This part holds one finger of a robot hand at its top and the tail of that finger's screw actuator at its foot. Datum: the knuckle axis; y to the back of the hand, z to the fingertip.

- Finger root: a 10 mm wide tongue of 6 mm radius between cheeks whose inner faces are 7.2 mm from the middle. It bends 0 to 85° on 3 mm pivots in bushes 4.5 mm outside, 2 mm long.
- Actuator tail: spherical bearing, 3 mm bore, 5 mm wide, at y -7.5, z -91, on a 3 x 10 mm dowel. The 12.5 mm barrel starts 5 mm above it.
- Frame: a groove 9.8 mm wide, its floor at y 5, entered from above. M2 screws from behind at z -24 and -75.
- Load: the actuator pulls 85 N lasting, 141 N at peak.
- Dry indoor use; 600 a year.

The pull runs 7.5 mm in front of the knuckle while the strip in the groove lies behind it, so the strip bends. I make it 9.6 mm wide and 3.2 mm thick. At the M2 holes 7.6 mm of width remain: 85 N x 10.9 mm / (7.6 x 3.2² / 6) = 71 MPa, and 118 MPa at peak. Aluminium 7075-T6 carries that with room to spare.

At the top, two 2 mm lugs fit the space between tongue and cheeks with 0.1 mm of play each side. Their 4.3 mm radius leaves 2 mm of metal round each bush. Between them the strip stops 7.8 mm below the axis, clear of the turning root.

The foot reaches forward under the barrel and is slotted 5.1 mm for the bearing. The two cheeks left are 2.25 mm thick and hold the dowel by a press fit. It is milled in one piece, so both axes stay true to each other.

The model, in FreeCAD:

```python
"""Knuckle bracket. Holds a finger at its top and the tail of that finger's actuator at its foot."""

import math
import FreeCAD as App
import Part
from FreeCAD import Vector

PRESS = 0.02  # seats of dowels and spherical bearings are reamed so much under size
GAP = 0.1  # side play of a lug in its fork
FRAME_Y, SPINE_Y = (21.2, 25), (18.8, 22)  # frame plate; the knuckle brackets lie in its grooves
LUG_X = (5.1, 7.1)
HUB_R = 6
LUG_R = 4.3
POCKET_R = 1.3  # corners of the pockets
KNUCKLE_Y = 17
TAIL = (-7.5, -91)  # from the knuckle
BARREL_D = 12.5
BALL_JOINT = (3, 6.5, 2.6, 5)  # spherical plain bearing: bore, outside, ring width, ball width
BRACKET_FOOT, SPINE_HALF, TAIL_SLOT = TAIL[1] + 1, 4.8, (BALL_JOINT[3] + GAP) / 2  # of a knuckle bracket
ARC = "arc"
X = Vector(1, 0, 0)
Y = Vector(0, 1, 0)


def polar(radius, degrees, about=(0, 0)):
    return about[0] + radius * math.cos(math.radians(degrees)), about[1] + radius * math.sin(math.radians(degrees))


def along_x(points, x0, x1):
    """Extrudes a closed outline in y and z. (y, z) is a corner, (y, z, r) a rounded one, and (y, z, ARC) a point that an arc runs through."""
    edges = []
    for a, b, c in zip(points, points[1:] + points[:1], points[2:] + points[:2]):
        start, end = Vector(x0, *a[:2]), Vector(x0, *b[:2])
        if ARC in b:
            edges.append(Part.Arc(start, end, Vector(x0, *c[:2])).toShape())
        elif ARC not in a:
            edges.append(Part.LineSegment(start, end).toShape())
    solid = Part.Face(Part.Wire(edges)).extrude(X * (x1 - x0))
    for y, z, radius in (p for p in points if len(p) == 3 and ARC not in p):
        middle = Vector((x0 + x1) / 2, y, z)
        solid = solid.makeFillet(radius, [e for e in solid.Edges if e.CenterOfMass.distanceToPoint(middle) < 1e-4])
    return solid


def block(x0, x1, y0, y1, z0, z1):
    return Part.makeBox(x1 - x0, y1 - y0, z1 - z0, Vector(x0, y0, z0))


def hole(d, at, way, depth):
    return Part.makeCylinder(d / 2, depth, at, way)


def lead_in(d, at, way, size=0.3):
    """The chamfer or countersink at the mouth of a hole."""
    return Part.makeCone(d / 2 + size, d / 2, size, at, way)


def reamed(d, at, way, depth, mouth=0.3):
    return [hole(d, at, way, depth), lead_in(d, at, way, mouth)]


def seat(d, at, way, depth):
    """The press seat of a dowel or spherical bearing."""
    return reamed(d - PRESS, at, way, depth)


BRACKET_SCREWS = (-24, -75)  # below the knuckle


def bracket_spine(top, face=SPINE_Y[0] - KNUCKLE_Y):
    """The strip of a knuckle bracket that lies in the frame's groove; its threads run through to that face."""
    front, back = (y - KNUCKLE_Y for y in SPINE_Y)
    spine = block(-SPINE_HALF, SPINE_HALF, front, back, BRACKET_FOOT, top)
    return spine.cut([hole(2, Vector(0, back, z), -Y, back - face) for z in BRACKET_SCREWS])


def tail_lug():
    """Reaches from the spine under the actuator's barrel."""
    y, z = TAIL
    back, beside = FRAME_Y[0] - KNUCKLE_Y - 1, y + BARREL_D / 2
    points = ((back, BRACKET_FOOT), (back, z + 12), (beside, z + 7), (beside, z + 4.3, POCKET_R), (y, z + 3.5), (y - 3.5, z, ARC), polar(3.5, -62, TAIL), (SPINE_Y[0] - KNUCKLE_Y, BRACKET_FOOT))
    return along_x(points, -SPINE_HALF, SPINE_HALF)


floor = SPINE_Y[0] - KNUCKLE_Y
bracket = along_x(((-LUG_R, 0), (0, LUG_R, ARC), (LUG_R, 0), (4, -20), (floor, -20), (-LUG_R, -12, 3)), -LUG_X[1], LUG_X[1])
bracket = bracket.cut(block(-LUG_X[0], LUG_X[0], -10, floor, -25, 10))
bracket = bracket.cut(block(-LUG_X[0], LUG_X[0], -10, 10, -HUB_R - 1.8, 10))
tail = tail_lug().cut(block(-TAIL_SLOT, TAIL_SLOT, -20, floor, TAIL[1] - 15, TAIL[1] + 15))
bracket = bracket.fuse([tail, bracket_spine(-HUB_R - 1.8)]).removeSplitter()
for side in (-1, 1):
    bracket = bracket.cut(reamed(4.5, Vector(side * LUG_X[1], 0, 0), X * -side, 3))
bracket = bracket.cut(seat(3, Vector(-SPINE_HALF, *TAIL), X, 2 * SPINE_HALF))

result = bracket.removeSplitter()
Part.show(result)
```
